To keep a furnace from tipping when its lid is open, the three rear castors stand behind the cabinet, with their axes 50 mm behind the frame's rear edge. This part carries one of them.

The frame's underside is 90 mm above the floor and the castor is 82 mm high. Its 4 mm top plate measures 73 × 68 mm and takes four M6 × 10 screws from below, 58 mm apart along the cabinet and 52 mm across. Above lie a 35 mm wide rail along the rear edge and another running forward from it. The second rail is centred on the middle castor; at the cabinet's ends its outer side is 37.5 mm from the castor's axis.

About to tip on an uneven floor, the 230 kg machine may rest on two castors, 230 × 9.81 / 2 = 1.13 kN each. The levelling foot swivels 44 mm from the axis. 120 a year.

A flat plate fits the 8 mm between castor and frame exactly, so the outrigger is laser cut from 8 mm S235, 75 × 170 mm, and welded under the frame.

With the foot turned outward, the load acts 50 + 44 = 94 mm behind the frame's edge. That bends the plate with 1130 × 94 = 106 N m. Over 75 × 8² / 6 = 800 mm³ the stress is 133 MPa, against a yield of 235. A 6 mm plate would reach 236 MPa.

The plate runs 85 mm forward, under the rear rail and 50 mm of the rail that runs forward from it. Its front end then pulls with 106 / 0.085 = 1.25 kN; if it stopped at the rear rail's 35 mm, the pull would be 3 kN.

The holes are tapped M6 through the plate, which gives the screws 6 mm of thread. The 75 mm width covers the forward rail in all three places, so one part serves them all.

The model, in build123d:

```python
"""Castor outrigger."""

from build123d import *

SIDES = (-1, 1)
BOX_R = 3
PAD_L, PAD_W, PAD_T, PAD_HOLES = 75, 70, 8, (58, 52)
OUTRIGGER_L = 170  # the rear castors' plates reach in under the cross rails


def grid(pitches):
    """The four corners of a hole pattern."""
    return [(i * pitches[0] / 2, j * pitches[1] / 2) for i in SIDES for j in SIDES]


def drill(spots, d, depth, plane=Plane.XY):
    """Round holes at spots of a plane, reaching depth to both sides of it."""
    with Locations(*[plane.location * Pos(*spot) for spot in spots]):
        Cylinder(d / 2, 2 * depth, mode=Mode.SUBTRACT)


length = OUTRIGGER_L

with BuildPart() as pad:
    with BuildSketch():
        with Locations((0, (PAD_W - length) / 2)):
            RectangleRounded(PAD_L, length, BOX_R)
    extrude(amount=PAD_T)
    drill(grid(PAD_HOLES), 6, PAD_T)  # M6

result = pad.part
```
